The stream of a parts washer leaves through this piece, at the end of a bendable metal pipe that the user aims by hand.

The pipe is 12 mm across and ends in a male M10 x 1 thread, 10 mm long, with a 7 mm bore. Datum is the shoulder where the thread starts. The pump gives at least 3 L/min and has about 1.5 m of head in all, for lift, pipe and jet together. Specks up to 4.5 mm can get through the pump's intake and must not lodge here.

Hands and brushes knock against it all day, wet with water-based cleaner and oil, so it should have a clean, smooth outside. It must not come off when the user pulls the pipe round. We need 20,000 a year.

How much of the 1.5 m head the jet may use settles the bore. At 3 L/min a 6 mm hole gives 1.8 m/s, which takes 0.16 m. A 4 mm hole would need 4 m/s and 0.8 m, more than half of what there is, and would catch the 4.5 mm specks. I take 6 mm, parallel over the last 16 mm.

It is a small round part with an internal thread, so it is turned from C360 brass bar, which cuts cleanly, and then chromed. The tip is turned and parted off first; the thread is cut in a second chucking.

The thread is 12 mm long, so the pipe's 10 mm end never bottoms and the nozzle pulls up against the shoulder. Thread sealant keeps it there.

Outside, an 18 mm sleeve of 13 mm diameter covers the joint with 1.5 mm of wall over the thread. A cone then leads to an 8 mm tip with a chamfered end. Overall length is 32 mm.

CAD program (CadQuery, mm):

```python
"""Nozzle."""

from math import radians, tan
import cadquery as cq

NOZZLE_D, NOZZLE_L, NOZZLE_SLEEVE, NOZZLE_CONE, TIP_D, JET_D = 13, 32, 18, 5, 8, 6
NOZZLE_THREAD = 10
NOZZLE_THREAD_L = 12
NOZZLE_DRILL_L = 15

core = NOZZLE_THREAD / 2 - 0.5
nozzle = (
    cq.Workplane("XZ")
    .polyline([
        (NOZZLE_THREAD / 2, 0),
        (NOZZLE_D / 2, 0),
        (NOZZLE_D / 2, NOZZLE_SLEEVE),
        (TIP_D / 2, NOZZLE_SLEEVE + NOZZLE_CONE),
        (TIP_D / 2, NOZZLE_L - 0.5),
        (TIP_D / 2 - 0.5, NOZZLE_L),
        (JET_D / 2, NOZZLE_L),
        (JET_D / 2, NOZZLE_DRILL_L + (core - JET_D / 2) * tan(radians(20))),
        (core, NOZZLE_DRILL_L),
        (core, NOZZLE_THREAD_L),
        (NOZZLE_THREAD / 2, NOZZLE_THREAD_L),
    ])
    .close()
    .revolve(360, (0, 0, 0), (0, 1, 0))
)

result = nozzle
```
